Three screws of a hair straightener would show on its rounded back. A decorative cap in rose-gold metal colour hides each, 600,000 a year in all.
- Each cap sits in a flat-floored round well, Ø11 mm and 3.7 mm deep on the centre line. The surface around it is a half-round of about R14 mm, so the well is only 2.6 mm deep at its sides.
- In two of the three wells, a screw head Ø4.2 mm and 1.8 mm high stands on the floor, up to 2 mm off centre; in the third it lies deeper.
- The cap must not stand above the back's highest line or catch hair.
- It goes in by hand pressure, and must stay in when the iron is dropped or shaken.

A metallic look on a small moulded shape points to plating-grade ABS, injection moulded and then plated in a copper tone.

The cap is a cup 3.6 mm high, so it ends 0.1 mm below the top of the back. Its skirt is 1 mm thick and stands on the well's floor. The 2.3 mm of room inside clears the screw head, even 2 mm off centre.

The skirt is 10.9 mm across, and eight small ribs reach 11.3 mm, both measured over the plating; the ribs are meant to crush as the cap is pressed in, and grip. The skirt itself stays 0.05 mm clear of the well all round. At 11.05 mm across it would be 0.05 mm wider than the well, and the plating would add some hundredths more, so it would jam all round and be too tight for hand pressure. The program draws the cap as plated, so the mould is cut smaller by the plating's thickness. The ribs stop 2 mm up, below the shallow sides of the well, so they stay hidden. At those sides the cap's edge does stand out of the curved surface, and it is bevelled there so that hair slides over. Inside the bevel a raised ring surrounds a low dome.

A pocket 0.5 mm deep in the skirt's foot takes the gate's stub, which would otherwise scrape the well.

CAD program (CadQuery, mm):

```python
"""Screw cap. A plated cup with a raised ring round a low dome; it stands on its skirt, and its crush ribs grip the well."""

import math

import cadquery as cq

PLAY = 0.1
CAP_D = 11
CAP_H = 3.6
CRUSH, CRUSH_D, CRUSH_RIBS = 0.15, 0.8, 8  # crush ribs stand this far into what they grip
GATE_POCKET = (2, 0.5, 1)  # in the foot of a cap, for its gate's vestige: wide, deep, high
WEB = 1


def gate_pocket():
    wide, deep, high = GATE_POCKET
    return (
        cq.Workplane("XY")
        .box(wide, 2 * deep, high, centered=(True, True, False))
        .translate((0, (CAP_D - PLAY) / 2, 0))
    )


# sizes are over the plating; the skirt is free in the well, so that only the ribs grip
r, pocket = (CAP_D - PLAY) / 2, gate_pocket()

# the dome is part of a sphere centred on the cap's axis
dome_r = ((r - 1.4) ** 2 + 0.3**2) / (2 * 0.3)
half = math.asin((r - 1.4) / dome_r) / 2
dome_mid = (dome_r * math.sin(half), CAP_H - dome_r * (1 - math.cos(half)))

cap = (
    cq.Workplane("XZ")
    .moveTo(0, CAP_H - 1.3)
    .lineTo(r - WEB, CAP_H - 1.3)
    .lineTo(r - WEB, 0)
    .lineTo(r, 0)
    .lineTo(r, CAP_H - 0.7)
    .lineTo(r - 0.6, CAP_H - 0.1)
    .lineTo(r - 1.1, CAP_H - 0.1)
    .lineTo(r - 1.4, CAP_H - 0.3)
    .threePointArc(dome_mid, (0, CAP_H))
    .close()
    .revolve(360, (0, 0, 0), (0, 1, 0))
)
ribs = (
    cq.Workplane("XY")
    .polarArray(CAP_D / 2 + CRUSH - CRUSH_D / 2, 180 / CRUSH_RIBS, 360, CRUSH_RIBS)
    .circle(CRUSH_D / 2)
    .extrude(CAP_H - 1.6)
)

result = cap.union(ribs).cut(pocket)
```
